Two lead batteries power a serving robot and stand side by side on its steel deck. Design the part that keeps them from sliding.

- Each battery is nominally 181 mm long, 77 mm wide and 167 mm high, and weighs 6.5 kg. Other makes reach 183 × 79 mm.
- They stand on a 4 mm rubber mat that may be pierced. Separate clamps hold them down from above.
- They go in from the robot's rear, along their length, and can be lifted 45 mm on the way.
- The deck is 6 mm steel and may be tapped. Frame bars to the left and right leave 164 mm between them.
- Braking at 2 m/s² pushes the pair forward with 26 N.
- Indoors, with damp air at times. One per robot, 100 a year.

A tray with low walls is enough, since the clamps already hold the batteries down. It is one laser-cut blank of 1.5 mm S235 with four walls bent up, then zinc plated against damp.

Inside it measures 185 × 160 mm, which takes two batteries of the largest make with 2 mm to spare each way. Outside it is 163 mm wide and just passes between the frame bars.

The side walls are 60 mm high. The end walls are only 30 mm, so a battery lifted by 45 mm slides in over the rear one. Braking bends an end wall at about 13 MPa. The walls stop short of the corners, so each folds without touching its neighbour and nothing needs welding.

Four M4 screws go down into the deck. Their 2.2 mm heads sit in holes in the 4 mm mat, clear of the batteries.

The part in CadQuery (millimetres):

```python
"""Battery box."""

import cadquery as cq

LEFT, RIGHT = 1, -1
SIDES = (LEFT, RIGHT)
CLEAR = {3: 3.4, 4: 4.5, 5: 5.5, 6: 6.6, 8: 9}  # clearance holes, ISO 273


def pairs(*points):
    """Each point on the left, then on the right."""
    return [(x, side * y) for x, y in points for side in SIDES]


BATTERY = (181, 77, 167)
BOX_T = 1.5
BOX_H = 60
BOX_PLAY = 2
BOX_SCREWS = pairs((65, 50), (-65, 50))


def channel(length, width, height, thickness):
    """A U of bent sheet along x, open at the top, with an inside bend radius of one thickness."""
    outside = (
        cq.Workplane("XY")
        .box(length, width, height, centered=(True, True, False))
        .edges("|X and <Z")
        .fillet(2 * thickness)
    )
    inside = (
        cq.Workplane("XY", origin=(0, 0, thickness))
        .box(length, width - 2 * thickness, height, centered=(True, True, False))
        .edges("|X and <Z")
        .fillet(thickness)
    )
    return outside.cut(inside)


x, y, t = BATTERY[0] / 2 + BOX_PLAY + BOX_T / 2, BATTERY[1] + 1.5 * BOX_PLAY + BOX_T / 2, BOX_T
sides = channel(2 * (x - 5), 2 * y + t, BOX_H, t)
ends = channel(2 * (y - 5), 2 * x + t, BOX_H / 2, t).rotate((0, 0, 0), (0, 0, 1), 90)
screw_holes = cq.Workplane("XY").pushPoints(BOX_SCREWS).circle(CLEAR[4] / 2).extrude(BOX_H)

result = sides.union(ends).cut(screw_holes)
```
